Background: in a robot's wrist, a pair of spur gears runs in a greased room that is open on the left. This part closes the room and holds two bearings.

Coordinates (x, z) count from the bend axis, heights from the wrist's face.

- Gear room: the outline round a 43 mm circle at (0, 0) and a 58 mm circle at (36, 27).
- Wrist's face: M4 threads at (-33, 12), (-18, -31), (34, -30), (57, -17), (-3, 37); 4 mm pins, 6 proud: a diamond pin at (-37, -12) and a round one at (52, -32).
- Pivot bearing 40 × 52 × 7, sealed, on the bend axis, outer face at +11. It sits on a 40 mm axle that reaches in to +0.5 and takes up to 330 N radially.
- Pinion's tail bearing at (36, 27): 26 outside, from 0 to +8, preloaded by a 0.5 mm shim behind it; thrust up to 700 N.
- The forearm passes at +13.
- Yearly need: 300.

Both bearings must sit true to the pins, and the shape is flat, so I mill it from 6061 plate, 11 mm thick. That leaves 2 mm to the forearm. The outline keeps a land of about 4 mm round the gear room at its narrowest.

The pivot bearing presses into a seat 7 mm deep from outside, against a shoulder with a 48 mm bore that clears the axle. The tail bearing's seat comes from the inner side. It is 8.5 mm deep, for bearing and shim, and its fit lets the ring slide, because otherwise the shim could not set the preload. This leaves a 2.5 mm floor. The thrust shears it at 700 / (π × 26 × 2.5) = 3.4 MPa, which is harmless.

Two holes, 0.02 mm over the pins' nominal size, locate the cover. The five screws sink 6.5 mm deep, so their heads stay below the face that swings past the forearm.

The model, in build123d:

```python
"""Gear cover. Y runs outward, and the wrist's face lies at y = 53."""

import math
from collections import namedtuple
from build123d import *

STOCK = 2.5  # cuts run out so far, and 1 mm more, past the face they start from
LEAD_IN = 0.5
BEARING_FIT = 0.02
DOWEL_PLAY = 0.02
SHIM = 0.5  # shims are picked from a set round this thickness
PITCH = {3: 0.5, 4: 0.7, 5: 0.8, 6: 1, 8: 1.25, 10: 1.5, 12: 1.75, 16: 2, 20: 2.5}
CLEAR = {3: 3.4, 4: 4.5, 5: 5.5, 6: 6.6, 8: 9, 10: 11, 12: 13.5, 16: 18}
TAP_DRILL = {3: 2.5, 4: 3.3, 5: 4.2, 6: 5, 8: 6.8, 10: 8.5, 12: 10.2, 16: 14, 20: 17.5}
PIVOT_BEARING = (40, 52, 7)
PINION_BEARING = (10, 26, 8)
HYPOID_AT = (36, 27)
WRIST_SIDE = 64
EAR = 92
GEAR_COVER_Y = 53
GEAR_COVER_SCREWS, GEAR_COVER_DOWELS = [(-33, 12), (-18, -31), (34, -30), (57, -17), (-3, 37)], [(-37, -12), (52, -32)]


def wrap(circles, inset=0):
    """The outline drawn anticlockwise round circles (u, v, radius); a negative radius is a hollow curve."""
    circles = [(complex(u, v), r - inset if r <= 0 else max(r - inset, 1.5)) for u, v, r in circles]
    normals = []
    for (a, ra), (b, rb) in zip(circles, circles[1:] + circles[:1]):
        sine = (ra - rb) / abs(b - a)
        normals.append((b - a) / abs(b - a) * complex(sine, -math.sqrt(1 - sine * sine)))
    path = []
    for k, (c, r) in enumerate(circles):
        into, out, (d, rd) = normals[k - 1], normals[k], circles[(k + 1) % len(circles)]
        turn = math.atan2((out / into).imag, (out / into).real)
        turn = turn % math.tau if r > 0 else -(-turn % math.tau)
        if r:
            path.append((c + r * into, c + r * into * complex(math.cos(turn / 2), math.sin(turn / 2)), c + r * out))
        path.append((c + r * out, None, d + rd * out))
    return path


def rounded(corners):
    """The outline through corners (u, v) or (u, v, radius)."""
    points, ends = [complex(*c[:2]) for c in corners], []
    for k, (p, corner) in enumerate(zip(points, corners)):
        a, b = [(q - p) / abs(q - p) for q in (points[k - 1], points[(k + 1) % len(points)])]
        r, half = corner[2] if len(corner) > 2 else 0, math.acos(max(-1, (a / b).real)) / 2
        ends.append((p + a * r / math.tan(half), p + (a + b) / abs(a + b) * r * (1 / math.sin(half) - 1), p + b * r / math.tan(half)) if r else (p, None, p))
    return [piece for e, f in zip(ends, ends[1:] + ends[:1]) for piece in ([e] if e[1] is not None else []) + [(e[2], None, f[0])]]


ADD, CUT = Mode.ADD, Mode.SUBTRACT


def spot(axis, level, u=0, v=0):
    return Vector({"X": (level, u, v), "Y": (u, level, v), "Z": (u, v, level)}[axis[-1]])


def way(side):
    return spot(side, -1 if side[0] == "-" else 1)


def facing(side, level, u=0, v=0, turn=0):
    """The place whose z axis looks along a side."""
    return Plane(spot(side, level, u, v), x_dir=spot(side, 0, 1, 0), z_dir=way(side)).location * Location((0, 0, 0), (0, 0, turn))


def wire(axis, level, outline):
    at = lambda p: spot(axis, level, p.real, p.imag)
    if len(outline) == 1:
        start, far, _ = outline[0]
        return Wire([Edge.make_circle(abs(start - far) / 2, Plane(at((start + far) / 2), x_dir=spot(axis, 0, 1, 1), z_dir=way(axis)))])
    return Wire([Edge.make_line(at(a), at(b)) if m is None else Edge.make_three_point_arc(at(a), at(m), at(b)) for a, m, b in outline if abs(a - b) > 1e-6])


def prism(axis, outline, a, b, edge=0, holes=(), draft=0):
    """A sketch extruded from a to b, and narrowing that way by its draft; edge: the radius on both rims, or one for each."""
    face, along = Face(wire(axis, a, outline), [wire(axis, a, h) for h in holes]), spot(axis, b - a)
    solid = Solid.extrude_taper(face if face.normal_at().dot(along) > 0 else -face, along, draft) if draft else Solid.extrude(face, along)
    for level, r in zip((a, b), edge if isinstance(edge, tuple) else (edge, edge)):
        if r:
            solid = solid.fillet(r, [e for e in solid.edges() if all(abs((e @ t).dot(spot(axis, 1)) - level) < 1e-4 for t in (0, 0.5, 1))])
    return solid


def pad(axis, outline, a, b, edge=0, holes=(), mode=ADD, draft=0):
    add(prism(axis, outline, a, b, edge, holes, draft), mode=mode)


def round_solid(profile, place=Location()):
    """A profile of (radius, z) corners revolved about the z axis of a place."""
    return Solid.revolve(Face(wire("Y", 0, rounded(profile))), 360, Axis.Z).moved(place)


def spin(profile, place=Location(), mode=ADD):
    add(round_solid(profile, place), mode=mode)


Flat = namedtuple("Flat", "name side level outline")  # faced; all that stands over it within the outline goes
Pocket = namedtuple("Pocket", "name side top floor outline")
Seat = namedtuple("Seat", "name side top floor d at cored fit", defaults=((0, 0), 0, False))  # a bore, opened from the diameter cored
Undercut = namedtuple("Undercut", "name side top floor outline through")  # a back face, reached through a bore on the axis
Drilled = namedtuple("Drilled", "name side top floor d points")
Sunk = namedtuple("Sunk", "name side top floor d points")  # counterbores and spot faces
Reamed = namedtuple("Reamed", "name side top floor d points")
Tapped = namedtuple("Tapped", "name side top floor d points")
FLAT_CLEARS, TAP_RUN_OUT, REAM_RUN_OUT, DRILL_TIP = 8, 2, 1, math.tan(math.radians(20))


def machine(features):
    """Cuts the features, one after another, from the part being built."""
    for f in features:
        up = -1 if f.side[0] == "-" else 1
        if isinstance(f, Flat):
            pad(f.side, f.outline, f.level, f.level + up * FLAT_CLEARS, mode=CUT)
            continue
        deep, over = abs(f.top - f.floor), STOCK + 1
        if isinstance(f, Pocket):
            pad(f.side, f.outline, f.floor, f.top + up * over, mode=CUT)
        elif isinstance(f, Undercut):
            pad(f.side, f.outline, f.top, f.floor, mode=CUT)
        elif isinstance(f, Seat):
            r, c = f.d / 2, LEAD_IN * f.fit
            spin([(0, -deep), (r, -deep), *([(r, -c), (r + c, 0), (r + c, over)] if c else [(r, over)]), (0, over)], facing(f.side, f.top, *f.at), CUT)
        else:
            r = f.d / 2
            if isinstance(f, Tapped):
                core, end = TAP_DRILL[f.d] / 2, deep + TAP_RUN_OUT * PITCH[f.d]
                bottom = [(0, -end - core * DRILL_TIP), (core, -end), (core, -deep), (r, -deep)]
            elif isinstance(f, Reamed):
                bottom = [(0, -deep - REAM_RUN_OUT - r * DRILL_TIP), (r, -deep - REAM_RUN_OUT)]
            else:
                bottom = [(0, -deep - r * DRILL_TIP * (not isinstance(f, Sunk))), (r, -deep)]
            add([round_solid([*bottom, (r, over), (0, over)], facing(f.side, f.top, *p)) for p in f.points], mode=CUT)


def slipping(d, points):
    return d + DOWEL_PLAY, points


GEAR_COVER_OUTLINE = wrap([(0, 0, EAR / 2 - 1), (56, -30, 15), (57, 44, 14), (34, 41, 19)])
TAIL_END = GEAR_COVER_Y + PINION_BEARING[2]
GEAR_COVER_FEATURES = [
    Seat("bearing shoulder", "+Y", WRIST_SIDE, GEAR_COVER_Y - 0.5, PIVOT_BEARING[1] - 4),
    Seat("pivot bearing seat", "+Y", WRIST_SIDE, WRIST_SIDE - PIVOT_BEARING[2], PIVOT_BEARING[1] - BEARING_FIT, cored=PIVOT_BEARING[1] - 4, fit=True),
    Drilled("screw holes", "+Y", WRIST_SIDE, GEAR_COVER_Y - 1, CLEAR[4], GEAR_COVER_SCREWS),
    Sunk("counterbores", "+Y", WRIST_SIDE, WRIST_SIDE - 6.5, 8, GEAR_COVER_SCREWS),
    Reamed("dowel holes", "+Y", WRIST_SIDE, GEAR_COVER_Y - 0.5, *slipping(4, GEAR_COVER_DOWELS)),
    Seat("tail bearing seat", "-Y", GEAR_COVER_Y, TAIL_END + SHIM, PINION_BEARING[1], HYPOID_AT, 0, True),  # H7: the ring slides, so that the shim can preload it
]

with BuildPart() as cover:
    pad("Y", GEAR_COVER_OUTLINE, GEAR_COVER_Y, WRIST_SIDE)
    machine(GEAR_COVER_FEATURES)

result = cover.part
```
